Live mites in loose husk are measured out by a turning wheel, and this part is the wheel's working rim. It sits on a steel core, 28 mm in diameter and 26.8 mm wide, inside a chamber of 40.4 mm bore and 27 mm depth. Carrier falls in through an opening 32 mm wide at the top, and leaves by a 16 mm hole at the bottom. One turn must deliver 3.5 to 4 mL at 3 to 10 rpm. Air must not find an open way from bottom to top, and mites caught at an edge should survive. Lumps up to 8 mm wide get through the screen above. The yearly number is 120.

A hard wheel would shear whatever is caught between its edge and the chamber. Silicone gives way, so I mould it straight onto the core. It doesn't stick to bare steel, and the core is smooth and round, so the core is degreased and primed first. At 120 a year a simple press mould pays.

The rim is 40 mm in diameter, with 0.2 mm of clearance all round. Six pockets of 8 mm diameter are centred on its edge. Each has 24 mm² of section, so 6 × 24 × 25.6 gives 3.7 mL a turn. Under each pocket 2 mm of silicone remain on the core.

The pockets are 8 mm wide, but only 4 mm deep. An 8 mm lump would stand about 4 mm out of its pocket and be nipped at the inlet's edge, where it could stall the wheel or crush the mites in it. Deeper pockets can't cure that, as only 6 mm lie between rim and core. So I ask the screen's designer for slots 4 mm wide instead of 8, one every 8 mm instead of every 13, which keeps half of the slotted width open. Until the screen has them, the pockets are too shallow for the largest lumps, so the wheel isn't to be made before then. A round lump that passes them sits wholly in its pocket. A flat one can still slip through on edge, and husk runs less freely through narrow slots; both are to be tried with the real carrier.

Between inlet and outlet the chamber's wall spans about 104° on each side. With pockets every 60°, at least one whole land always faces it, so the pockets never open a way through. Air can still leak through the gaps, 0.2 mm at the rim and 0.7 mm at each end; how much is to be tested.

The pockets' edges are rounded by 1 mm to spare the mites. The section is the same over the full 25.6 mm width, so the part draws straight out of the mould.

The part in CadQuery (millimetres):

```python
"""Rotor. Six pockets give 3.7 mL a turn."""

import cadquery as cq

ROTOR_D = 40
ROTOR_W = 25.6
CORE_D = 28  # the steel core is degreased and primed before moulding
POCKET_D = 8  # centred on the edge, so 4 deep: suits a screen with 4 mm slots
POCKETS = 6

rotor = (
    cq.Workplane("XY")
    .circle(ROTOR_D / 2)
    .extrude(ROTOR_W / 2, both=True)
    .faces(">Z")
    .workplane()
    .polarArray(ROTOR_D / 2, 0, 360, POCKETS)
    .circle(POCKET_D / 2)
    .cutThruAll()
    .edges("|Z")
    .fillet(1)
    .faces(">Z")
    .workplane(origin=(0, 0, 0))
    .hole(CORE_D)
)

result = rotor
```
